Pushrods on small model aircraft hook into this arm, which the user can take off and refit at another angle.

It goes on a servo's output shaft: 40 serrations, 3.95 mm over the tips and 3.65 mm at the roots, down to 2.8 mm below the shaft's end. The case's roof is 2.9 mm below that end. A 1.7 x 5 mm screw, head 3.0 x 0.7 mm, goes into a pilot in the shaft. There is 3.4 mm of room above the shaft's end.

The wire is 0.8 mm thick. Users want several radii, the farthest 12 mm from the axis, where a stalled servo pushes sideways with 9.8 N. The arm swings 90 degrees in use, at -10 to 50 °C and in damp air. We pack one with every servo, 200,000 a year.

Nylon is tough and cheap to mould at this size, and the serrations come straight from a splined core. Forty of them let the user set the arm in 9 degree steps.

The hub is 6.4 mm across, which leaves 1.2 mm of wall outside the spline. It reaches 2.6 mm down the shaft and stops 0.3 mm above the case's roof. A web 0.6 mm thick rests on the shaft's end, and the screw clamps it there. The head sits in a recess, almost flush.

The blade is level with the hub's top, so its underside clears the roof by 2.7 mm and leaves room for the wire's bent end. It is 1.4 mm thick and tapers from 5.2 to 4.0 mm. At the hub's edge, 9.8 N x 8.8 mm bends it to about 16 MPa, well below what damp nylon bears even when warm. Five 0.9 mm holes, 1.9 mm apart, offer radii from 4.4 to 12 mm.

The part in build123d (millimetres):

```python
"""Arm. z = 0 is the hub's underside, 2.6 mm below the shaft's end; SPLINE_Z, ARM_Z, ARM_TOP and HEAD_SEAT_Z are heights above the underside of the servo's case."""

import math
from build123d import *

EDGE_R = 0.2
FIT = 0.05
LEAD_IN = 0.15
SNUG = 0.02
SPLINE_D, SPLINE_ROOT_D, SPLINE_TEETH, SPLINE_Z = 3.95, 3.65, 40, 27.6
ARM_Z, ARM_TOP, ARM_T = 25.0, 28.8, 1.4
HUB_D, ARM_ROOT_W, ARM_TIP_W = 6.4, 5.2, 4.0
ARM_HOLE_D, ARM_HOLES, ARM_HOLE_PITCH, ARM_REACH = 0.9, 5, 1.9, 12.0
HEAD_RECESS_D, HEAD_SEAT_Z = 4.4, 28.2
ARM_CLEAR_D = 1.9
UP = (Align.CENTER, Align.CENTER, Align.MIN)


def polar(radius, degrees):
    return radius * math.cos(math.radians(degrees)), radius * math.sin(math.radians(degrees))


def above(z):
    return Plane.XY.offset(z)


def mouth(place, diameter, z, way, size=LEAD_IN):
    """The lead-in of a hole that starts at z and runs up (1) or down (-1)."""
    with BuildPart() as body:
        with Locations(Plane((*place, z), z_dir=(0, 0, way))):
            Cone(diameter / 2 + size, diameter / 2 - size, 2 * size, align=UP)
    return body.part


def edges_at(part, z):
    return part.edges().filter_by(lambda edge: abs(edge.bounding_box().min.Z - z) < 1e-4 and abs(edge.bounding_box().max.Z - z) < 1e-4)


def spline(z, play=0.0):
    """The serration that carries the arm."""
    pitch = 360 / SPLINE_TEETH
    tooth = [(SPLINE_ROOT_D, -0.42), (SPLINE_D, -0.12), (SPLINE_D, 0.12), (SPLINE_ROOT_D, 0.42)]
    with BuildSketch(above(z)) as outline:
        Polygon(*[polar((d + play) / 2, (k + share) * pitch) for k in range(SPLINE_TEETH) for d, share in tooth], align=None)
    return outline.sketch


def arm_skin():
    height = ARM_TOP - ARM_Z
    lean = math.degrees(math.asin((ARM_ROOT_W - ARM_TIP_W) / 2 / ARM_REACH))
    root, tip = polar(ARM_ROOT_W / 2, 90 - lean), polar(ARM_TIP_W / 2, 90 - lean)
    with BuildPart() as skin:
        with BuildSketch(above(height - ARM_T)):
            Circle(HUB_D / 2)
            Polygon((root[0], -root[1]), (ARM_REACH + tip[0], -tip[1]), (ARM_REACH + tip[0], tip[1]), root, align=None)
            with Locations((ARM_REACH, 0)):
                Circle(ARM_TIP_W / 2)
        extrude(amount=ARM_T)
        Cylinder(HUB_D / 2, height - ARM_T, align=UP)
        fillet(edges_at(skin, height) + edges_at(skin, 0), EDGE_R)
    return skin.part


height = ARM_TOP - ARM_Z
with BuildPart() as arm:
    add(arm_skin())
    extrude(spline(0, SNUG), amount=SPLINE_Z - ARM_Z, mode=Mode.SUBTRACT)
    add(mouth((0, 0), SPLINE_ROOT_D + 2 * LEAD_IN - FIT, 0, 1), mode=Mode.SUBTRACT)
    with Locations((0, 0, height)):
        CounterBoreHole(ARM_CLEAR_D / 2, HEAD_RECESS_D / 2, ARM_TOP - HEAD_SEAT_Z)
    with Locations(*[(ARM_REACH - k * ARM_HOLE_PITCH, 0, height) for k in range(ARM_HOLES)]):
        Hole(ARM_HOLE_D / 2)

result = arm.part
```
